- One of two upright side supports for a small camera in a drone's nose. The pilot sets the tilt by hand, from level to at least 30°.
- Datum: x forward from the craft's centre, height from the floor's top face.
- The floor is 2.5 mm thick, with slots 4.75 × 2.25 mm centred at x = 50 and 70.9.
- A deck 2 mm thick lies 28 mm above the floor, with equal slots at x = 45.5 and 68.8. The deck must rest on its own posts, not on this part.
- Those posts leave room from x = 33 to 74.5.
- Camera pivot: M2 screw at x = 63.3, height 11. A second M2 screw sits 5.8 or 11 mm above it when level, and moves rearward as the camera tilts up.
- The camera's cable must pass sideways behind the camera.
- Vibration and knocks; the load is a few grams of camera.
- 6,000 a year.

Slots above and below can hold this part without any screw of its own. It is a flat plate with two tabs above and two below, routed from 2 mm carbon laminate and trapped when the deck goes on.

The tabs are 4.6 mm long, which leaves 0.15 mm of play, and their corners are rounded to find the slots. Small round reliefs beside them let the shoulders seat; a 1 mm cutter reaches these. The body is 27.85 mm high, so 0.15 mm stays free under the deck.

A round 2.2 mm hole takes the pivot screw. Two curved slots about it take the second screw. The one at 5.8 mm radius gives 33° of tilt from level, and the one at 11 mm gives 39°. Tightening the screws holds the angle. There is one more round hole lower down.

A notch 8 mm deep in the rear edge passes the cable, with rounded corners. These round only the outline: the edges along both faces, which the cable bends over, are drawn square. Break them by 0.2 mm and tumble the plate, because carbon edges chafe insulation.

CAD program (CadQuery, mm):

```python
"""Camera plate, drawn lying flat: x runs forward from the craft's centre, y is the height above the floor's top face, z the thickness."""

import math

import cadquery as cq

ARM_T = 5.5
FLOOR_T = 2.5
DECK_T = 2
CHEEK_T = 2
SHORT_STANDOFF = 20
LONG_STANDOFF = ARM_T + FLOOR_T + SHORT_STANDOFF
M2_HOLE = 2.2
CHEEK_BACK = 39.5
CHEEK_FRONT = 73.2
TAB_L = 4.6
CHEEK_PLAY = 0.15  # under the deck, which seats on the standoffs alone
CHEEK_H = LONG_STANDOFF - CHEEK_PLAY
TAB_LEAD = 0.4
TOP_TABS = (45.5, 68.8)
FLOOR_TABS = (50, CHEEK_FRONT - TAB_L / 2)  # the front one ends flush with the front edge
RELIEF_R = 0.6
CAMERA_PIVOT = (63.3, 11)
LOW_PIVOT = (64.6, 6)
TILT_SLOTS = ((11, 84, 45), (5.8, 90, 33))  # radius about the pivot, first angle, sweep
CABLE_NOTCH = [(CHEEK_BACK, 7.3, 1), (41.8, 8.4, 1.2), (42.6, 10.3, 1), (47.7, 11.8, 2.5)]  # lower half, in the camera plate's rear edge
CABLE_NOTCH_Z = 14.5


def profile(corners):
    """A polygon plate with each corner rounded to its own radius."""
    body = cq.Workplane("XY").polyline([(x, y) for x, y, _ in corners]).close().extrude(CHEEK_T)
    for x, y, radius in corners:
        if radius:
            corner = cq.selectors.NearestToPointSelector((x, y, CHEEK_T / 2))
            body = body.edges("|Z").edges(corner).fillet(radius)
    return body


def tilt_slot(radius, first, sweep):
    """A round-ended slot along an arc about the camera's pivot."""

    def at(r, angle):
        a = math.radians(angle)
        return (CAMERA_PIVOT[0] + r * math.cos(a), CAMERA_PIVOT[1] + r * math.sin(a))

    inner, outer = radius - M2_HOLE / 2, radius + M2_HOLE / 2
    middle, last = first + sweep / 2, first + sweep
    return (
        cq.Workplane("XY")
        .moveTo(*at(outer, first))
        .threePointArc(at(outer, middle), at(outer, last))
        .tangentArcPoint(at(inner, last), relative=False)
        .threePointArc(at(inner, middle), at(inner, first))
        .tangentArcPoint(at(outer, first), relative=False)
        .close()
        .extrude(CHEEK_T)
    )


notch = CABLE_NOTCH + [(x, 2 * CABLE_NOTCH_Z - y, r) for x, y, r in reversed(CABLE_NOTCH)]
corners = [(CHEEK_BACK, 0, 1), *notch, (CHEEK_BACK, CHEEK_H, 1), (CHEEK_FRONT, CHEEK_H, 0), (CHEEK_FRONT, 0, 0)]
edges = ((FLOOR_TABS, 0, FLOOR_T), (TOP_TABS, CHEEK_H, DECK_T + CHEEK_PLAY))

plate = profile(corners)
for tabs, level, height in edges:
    plate = plate.union(
        cq.Workplane("XY")
        .pushPoints([(x, level) for x in tabs])
        .rect(TAB_L, 2 * height)
        .extrude(CHEEK_T)
        .edges("|Z")
        .fillet(TAB_LEAD)
    )

for tabs, level, _ in edges:
    reliefs = [x + side * (TAB_L / 2 + RELIEF_R) for x in tabs for side in (-1, 1)]
    plate = plate.cut(
        cq.Workplane("XY")
        .pushPoints([(x, level) for x in reliefs if x < CHEEK_FRONT])
        .circle(RELIEF_R)  # lets the shoulder seat
        .extrude(CHEEK_T)
    )

for radius, first, sweep in TILT_SLOTS:
    plate = plate.cut(tilt_slot(radius, first, sweep))

plate = plate.cut(
    cq.Workplane("XY").pushPoints([CAMERA_PIVOT, LOW_PIVOT]).circle(M2_HOLE / 2).extrude(CHEEK_T)
)

result = plate
```
